One bolt keeps each removable wing of our drone from sliding off sideways, and this piece anchors it in the body's left wing stub. Take the bolt's vertical axis as datum, with heights from the centre of the joiner sleeve.

The bolt is an M4 x 20 socket screw, put in from above; its head must not stand out of the skin, which lies 24.5 mm up. It passes the eye of the wing's tongue, 12 mm wide and 5 mm thick, which enters from outboard at height 11.5 and must find its way in freely. The sleeve is 37 mm across, runs spanwise, and has its centre 34 mm ahead of the bolt. The stub's rib is a plywood face 5.15 mm outboard of the bolt. The skin has a round-ended slot, 32.3 x 10.3 mm, centred 4 mm ahead of the bolt. The outward pull is about 150 N. The bolt is undone at every transport. 100 a year.

The piece must hold a thread that lasts, guide a tongue and end flush with a curved skin. I print it in PA12 powder, which gives the skin's curve and the cross slot in one piece, and melt in a brass M4 insert because the bolt is undone so often.

It is a round-ended block of 32 x 10 mm that fills the skin's slot with 0.15 mm of glue all round, bonded to the rib as well. Its lower front corner is scooped out round the sleeve.

The slot for the tongue is 13 x 6 mm, 0.5 mm larger on every side. Above it 5.5 mm of nylon holds the bolt, and below it 8.5 mm takes the 8 mm insert. The bolt is thus held on both sides of the tongue. Half of 150 N on 5.5 x 4 mm is 3.4 MPa, which is low for nylon.

The insert's hole is 5.6 mm wide, as the usual M4 insert for melting in needs. In a hole of 5 mm, 0.6 mm less, it would push molten nylon up into the tongue's slot. The 5.6 mm leave 2.2 mm of nylon on each side.

The counterbore is 7.5 mm wide with its floor at height 20, so the 4 mm head ends 0.5 mm under the skin.

The part in build123d (millimetres):

```python
"""Left root lock.

Drawn where it sits in the drone: x points forward, y to the left and z up from the ground.
The bolt's axis stands at x = -10, y = 118.85, and the centre of the joiner sleeve lies at z = 365.
"""

import math
from bisect import bisect
from dataclasses import dataclass
from functools import cache
from build123d import *

SKIN = 1.2
PLY, THICK_PLY = 3, 6
BOND = 0.15  # glue line
EDGE_BOND = 0.6
SEAM = 0.5  # gap round hatches and covers, and at the wing root
STUB_FLARE = [(138, -0.3), (130, 0), (124, 0.6), (118, 2), (112, 4.2), (106, 7), (94, 15), (82, 24), (70, 33), (58, 42)]  # y, growth of the root fairing
FLARE_AFT, FLARE_DOWN, FLARE_UP, FLARE_EDGE = 1.8, 1, 0.05, 0.2  # per mm of growth
STUB_RIB_Y = 127
STATIONS = (0, 1.25, 2.5, 5, 10, 15, 20, 30, 40, 50, 60, 70, 80, 90, 100)
CLARK_UPPER = (3.5, 5.45, 6.5, 7.9, 9.6, 10.69, 11.36, 11.7, 11.4, 10.52, 9.15, 7.35, 5.22, 2.75, 0)
CLARK_LOWER = (3.5, 1.93, 1.47, 0.93, 0.42, 0.15, 0.03, 0, 0, 0, 0, 0, 0, 0, 0)
WING_ROOT, WING_TIP = (130, 153, 415, 337), (1650, 90, 244, 356)  # y, x of the nose, chord, z of the trailing edge
WING_RIBS = (133.5, 222, 310, 398, 535, 595, 730, 865, 1050, 1237, 1420, 1595)  # close together where the lift tube twists the wing
SADDLE_RIBS = WING_RIBS[4:6]
WING_TIP_ROWS = ((1607, 0, 0, 1), (1622, 0, 3, 0.93), (1635, 4, 17, 0.72), (1644, 22, 50, 0.42), (1650, 52, 88, 0.05))  # y, nose and edge drawn in, thickness
FLAP_GAP = 1.5
AILERON_FLOATS = (2, 0, 2, 4)
ROD_SCREW_AT = 5.5
JOINER_X, JOINER_Z = 24, 365
SLEEVE = (37, 35.2)
ROOT_LOCK_X, ROOT_LOCK = -6, (32, 10)
ROOT_LOCK_Y, ROOT_LOCK_FLOOR = STUB_RIB_Y - THICK_PLY / 2 - ROOT_LOCK[1] / 2 - BOND, 365
ROOT_BOLT_X, ROOT_BOLT_Z, ROOT_BOLT_HOLE, ROOT_BOLT_SINK = -10, 385, 4.1, 7.5
ROOT_TONGUE_Z = 376.5
ROOT_TONGUE = (12, 5)
SERVO_LEAD = -14
SERVO_REACH = 58  # from the hinge to the servo's axis
INSERT = (4, 5.6, 8)  # thread, hole for melting it in, length
ON_FLOOR = (Align.CENTER, Align.CENTER, Align.MIN)
HANGING = (Align.CENTER, Align.CENTER, Align.MAX)


def closed(first, second):
    """The wire round two curves that run the same way."""
    return Wire([first, second, *(Edge.make_line(first @ t, second @ t) for t in (0, 1) if (first @ t - second @ t).length > 1e-4)])


def foil_curve(points, side, out=0.0):
    """One side of an aerofoil through its points, from the nose back, moved outward by out."""
    ways = [Vector(0, 0, side), *((b - a).normalized() for a, b in zip(points, points[2:])), Vector(-1, 0, 0)]
    moved = [p + Vector(w.Z, 0, -w.X) * side * out for p, w in zip(points, ways)]
    return Edge.make_spline(moved, parameters=[math.sqrt(s) for s in STATIONS])


@dataclass(frozen=True)
class Panel:
    """A tapered wing or tail panel along y, with three spars and a hinged flap. side is 1 above and -1 below."""
    root: tuple
    tip: tuple
    upper: tuple
    lower: tuple
    depth: float  # factor on the section's thickness
    wall: float  # thickness of the skins
    nose: float  # depth of the solid nose strip, as a part of the chord
    nose_lap: float  # depth of the nose spar behind it, on which both skins are bonded
    ribs: tuple
    tip_rows: tuple
    spar: float  # place of the main spar, as a part of the chord
    cap: tuple  # width and thickness of its caps
    spar_start: float
    rear_start: float
    flap_start: float
    flap_chord: float
    rod: float  # hinge rod
    lugs: tuple
    floats: tuple  # the flap's room to each side of each lug
    horn: float  # y of the linkage
    servo: float  # thickness of the servo
    servo_z: float  # its axis above the hinge
    thick_ribs: tuple = ()

    @property
    def start(self):
        return self.root[0] + SEAM

    @property
    def end(self):
        return self.tip_rows[0][0]

    def station(self, y):
        """x of the nose, chord, and z of the trailing edge."""
        part = (y - self.root[0]) / (self.tip[0] - self.root[0])
        return [a + (b - a) * part for a, b in zip(self.root[1:], self.tip[1:])]

    def curve(self, y, side, out=0.0, nose_in=0, edge_in=0, thin=1):
        nose, chord, z = self.station(y)
        middle = (max(self.upper) + min(self.lower)) / 2
        heights = [z + (middle + (h - middle) * thin) * self.depth * chord / 100 for h in (self.upper if side > 0 else self.lower)]
        return foil_curve([Vector(nose - nose_in - (chord - nose_in - edge_in) * s / 100, y, h) for s, h in zip(STATIONS, heights)], side, out)

    def section(self, y, out=0.0, reach=1.0, rounding=()):
        """The outline at y, out from the inside of the skins, from the nose back over reach of its length."""
        sides = [self.curve(y, side, out, *rounding) for side in (1, -1)]
        return closed(*(edge.trim(0, reach) if reach < 1 else edge for edge in sides))

    def body(self, y0, y1, out=0.0, reach=1.0):
        return Solid.make_loft([self.section(y, out, reach) for y in (y0, y1)], ruled=True)

    def nose_x(self, y):
        nose, chord, _ = self.station(y)
        return nose - self.nose * chord

    def skin_curve(self, y, side, out=0.0):
        """From the nose strip to the trailing edge."""
        inside, curve = self.curve(y, side), self.curve(y, side, out)
        start = self.curve(y, side, self.wall).intersect(Plane.YZ.offset(self.nose_x(y) - BOND))[0]
        return curve.trim(*(curve.closest_points(point)[0] for point in (start, inside @ (1 - EDGE_BOND / inside.length))))

    def skin(self, side):
        return Solid.make_loft([closed(self.skin_curve(y, side), self.skin_curve(y, side, self.wall)) for y in (self.start, self.end - SEAM)], ruled=True)

    @cache
    def samples(self, y, side):
        return self.curve(y, side).positions([k / 120 for k in range(120, -1, -1)])

    def height(self, x, y, side):
        """z of the inside of a skin."""
        points = self.samples(y, side)
        k = min(max(bisect([p.X for p in points], x), 1), len(points) - 1)
        a, b = points[k - 1], points[k]
        return a.Z + (b.Z - a.Z) * (x - a.X) / (b.X - a.X)

    def middle(self, x, y):
        return Vector(x, y, (self.height(x, y, 1) + self.height(x, y, -1)) / 2)

    def rib_thickness(self, y):
        return THICK_PLY if y in self.thick_ribs else PLY

    def spar_x(self, y):
        nose, chord, _ = self.station(y)
        return nose - self.spar * chord

    def hinge_x(self, y):
        nose, chord, _ = self.station(y)
        return nose - chord + self.flap_chord

    def hinge(self, y):
        a, b = (self.middle(self.hinge_x(v), v) for v in (self.flap_start, self.end))
        return a + (b - a) * ((y - a.Y) / (b.Y - a.Y))

    def flap_radius(self, y):
        a, b = (self.height(self.hinge_x(v), v, 1) + self.wall - self.hinge(v).Z for v in (self.flap_start, self.end))
        return a + (b - a) * (y - self.flap_start) / (self.end - self.flap_start)

    def rear_spar_x(self, y):
        return self.hinge_x(y) + self.flap_radius(self.flap_start) + FLAP_GAP + PLY / 2

    def hinge_plane(self, y):
        """On the hinge line: x forward, y along the hinge."""
        return plane_along(self.hinge(y), self.hinge(y + 1))

    def spar_edge(self, line, y, side, width):
        """The point of a spar line up to which a spar of that width fits under the skin."""
        z = side * min(side * self.height(line(y) + d, y, side) for d in (-width / 2, width / 2))
        return Vector(line(y), y, z - side * BOND)

    def spar_ends(self, line, side, width):
        first = self.spar_start if line == self.spar_x else self.rear_start
        return [self.spar_edge(line, y, side, width) for y in (first, self.ribs[-1] + PLY / 2)]

    def spar_plane(self, line):
        """Under a spar: x along it, z up."""
        return Plane((line(0), 0, 0), x_dir=(line(1) - line(0), 1, 0), z_dir=(0, 0, 1))

    def spar_face(self, line, behind=0.0):
        """The upright plane so far behind a spar line; it looks forward."""
        plane = self.spar_plane(line)
        return Plane(plane.origin, plane.x_dir, -plane.y_dir).offset(-behind)

    def nose_back(self, y):
        """x of the nose spar's rear face."""
        return self.nose_x(y) - self.nose_lap / self.spar_face(self.nose_x).z_dir.X

    def core(self, y0, y1, reach, wall=0.0):
        """The room between the skins behind the nose spar, less the glue and a wall."""
        return self.body(y0, y1, -BOND - wall, reach).split(self.spar_face(self.nose_x, self.nose_lap + BOND + wall), Keep.BOTTOM)

    def flap_notch(self):
        """Corners of what is cut from the skins for the flap."""
        lip = self.flap_radius(self.flap_start) / 2 + FLAP_GAP
        return [(self.hinge_x(y) + d, y) for y, d in ((self.flap_start, lip), (self.tip[0], lip), (self.tip[0], -2 * self.flap_chord), (self.flap_start, -2 * self.flap_chord))]

    @property
    def tab(self):
        """Height of the tabs in the rear spar."""
        return 2 * self.rod - 1

    @property
    def rod_screw(self):
        """Place of the hinge rod's set screw along the hinge: beside the horn, away from its lug."""
        return math.copysign(ROD_SCREW_AT, min((self.horn - y for y in self.lugs), key=abs))

    def lead(self, along):
        """A point of the servo's lead, along the hinge from the linkage."""
        return self.hinge_plane(self.horn).from_local_coords((SERVO_REACH + SERVO_LEAD, along, self.servo_z))

    @property
    def cover_z(self):
        """Inner face of the servo cover, from the hinge."""
        return self.servo_z - self.servo / 2 - 0.3


WING = Panel(WING_ROOT, WING_TIP, CLARK_UPPER, CLARK_LOWER, depth=1.08, wall=SKIN, nose=0.015, nose_lap=8, ribs=WING_RIBS, tip_rows=WING_TIP_ROWS,
             spar=WING_ROOT[1] / WING_ROOT[2], cap=(10, 3), spar_start=131, rear_start=137,
             flap_start=868, flap_chord=56, rod=3, lugs=(890, 1095, 1340, 1575), floats=AILERON_FLOATS, horn=1085, servo=15, servo_z=2, thick_ribs=(WING_RIBS[0], *SADDLE_RIBS))


def plane_along(a, b):
    """The plane at a whose y points to b and whose x is level."""
    along = (b - a).normalized()
    ahead = along.cross(Vector(0, 0, 1)).normalized()
    return Plane(a, x_dir=ahead, z_dir=ahead.cross(along))


@cache
def stub_body(wall=0.0):
    """The wing's root section, flaring into the pod."""
    nose, chord, z = WING_ROOT[1:]
    sections = []
    for y, grow in STUB_FLARE:
        sides = []
        for side, heights, swell in ((1, CLARK_UPPER, FLARE_UP), (-1, CLARK_LOWER, -FLARE_DOWN)):
            points = [Vector(nose + grow * (1 - s / 100) ** 3 - (chord + FLARE_AFT * grow * (s / 100) ** 3) * s / 100, y,
                             z + h * WING.depth * chord / 100 + grow * (swell * min(s / 10, 1) ** 0.5 + (side > 0) * FLARE_EDGE * (s / 100) ** 6))
                      for s, h in zip(STATIONS, heights)]
            edge = foil_curve(points, side, SKIN - wall)
            sides.append(edge.trim(0, 1 - max(7 - 1.2 * grow ** 2, 1.8 + grow / 16) / edge.length) if wall else edge)  # the two walls meet ahead of the edge
        sections.append(closed(*sides))
    return Solid.make_loft(sections)


@cache
def make_left_root_lock():
    """Bonded behind the stub rib, flush with the skin. The bolt that keeps the wing on goes down through it from outside."""
    with BuildPart() as lock:
        with BuildSketch(Plane.XY.offset(ROOT_LOCK_FLOOR)):
            with Locations((ROOT_LOCK_X, ROOT_LOCK_Y)):
                SlotOverall(*ROOT_LOCK)
        extrude(amount=ROOT_LOCK[0])
        add(stub_body(), mode=Mode.INTERSECT)
        with Locations((JOINER_X, ROOT_LOCK_Y, JOINER_Z)):
            Cylinder(SLEEVE[0] / 2 + BOND, ROOT_LOCK[0], rotation=(90, 0, 0), mode=Mode.SUBTRACT)
        with Locations((ROOT_BOLT_X, ROOT_LOCK_Y, ROOT_TONGUE_Z)):
            Box(ROOT_TONGUE[0] + 2 * SEAM, ROOT_LOCK[0], ROOT_TONGUE[1] + 2 * SEAM, mode=Mode.SUBTRACT)
            Cylinder(INSERT[1] / 2, ROOT_LOCK[0], align=HANGING, mode=Mode.SUBTRACT)
        with Locations((ROOT_BOLT_X, ROOT_LOCK_Y, ROOT_BOLT_Z)):
            Hole(ROOT_BOLT_HOLE / 2 + BOND / 2)
            Cylinder(ROOT_BOLT_SINK / 2, ROOT_LOCK[0], align=ON_FLOOR, mode=Mode.SUBTRACT)
    return lock.part


result = make_left_root_lock()
```
